The rear idler of a model tank's track turns on two ball bearings. A bolt carries them on a zinc crank.

Datum: the crank's face, outward positive.

- Bearings of 4 mm bore with a sleeve between them fill 0 to 10.5 mm. Their inner rings are 5.9 mm outside and must be clamped; the outer rings turn.
- The crank has a 4.0 mm reamed bore, 11 mm deep, then an M3 thread 7 mm deep.
- A cap covers the end. It leaves a space 6.5 mm across and 3.3 mm deep beyond the outer bearing, with a 3 mm hole for a key.
- A jammed track pulls with 275 N, 7 mm from the datum.
- Damp grass and dust.
- 6,000 a year.

The pull bends the bolt at the crank's face with 275 × 7 = 1.9 N·m. On a 3.98 mm journal that is 310 MPa, so the bolt is cold-headed from 23MnB4 steel, hardened, ground and zinc-plated.

The journal is 20 mm long. It passes through both bearings and sits 9.5 mm deep in the reamed bore, which takes the bending and spares the thread. It ends 1.5 mm short of the bore's bottom, so the head clamps the inner rings before anything bottoms. The M3 thread then has 5 mm of engagement.

The head is 5.5 mm across, smaller than the inner ring, so it touches nothing that turns. At 3 mm high it stays 0.3 mm below the cap. Its 2.5 mm hexagon measures 2.9 mm over the corners, and the key passes through the cap's hole.

CAD program (FreeCAD, mm):

```python
"""Idler bolt. z = 0 lies under the head, 10.5 mm outward of the crank's face; +z points outward."""

import math

import FreeCAD as App
import Part
from FreeCAD import Vector

BEARING_BORE = 4
AXLE_D = BEARING_BORE - 0.02
IDLER_AXLE_L = 20
AXLE_THREAD_L = 6.5
AXLE_HEAD_D, AXLE_HEAD_H, AXLE_KEY, AXLE_SOCKET = 5.5, 3, 2.5, 1.6

AXLE_CONE = 0.3  # from the journal down to the thread
length = IDLER_AXLE_L

r, head, tip = AXLE_D / 2, AXLE_HEAD_D / 2, -length - AXLE_THREAD_L

profile = [
    (0, tip),
    (1.2, tip),
    (1.5, tip + 0.3),
    (1.5, -length - AXLE_CONE),
    (r, -length),
    (r, 0),
    (head, 0),
    (head, AXLE_HEAD_H - 0.3),
    (head - 0.3, AXLE_HEAD_H),
    (0, AXLE_HEAD_H),
    (0, tip),
]
bolt = Part.Face(Part.makePolygon([Vector(x, 0, z) for x, z in profile])).revolve(
    Vector(0, 0, 0), Vector(0, 0, 1), 360
)

key_r = AXLE_KEY / math.cos(math.pi / 6) / 2
corners = [
    Vector(key_r * math.cos(i * math.pi / 3), key_r * math.sin(i * math.pi / 3), AXLE_HEAD_H)
    for i in range(6)
]
socket = Part.Face(Part.makePolygon(corners + corners[:1])).extrude(Vector(0, 0, -AXLE_SOCKET))

result = bolt.cut(socket)
Part.show(result)
```
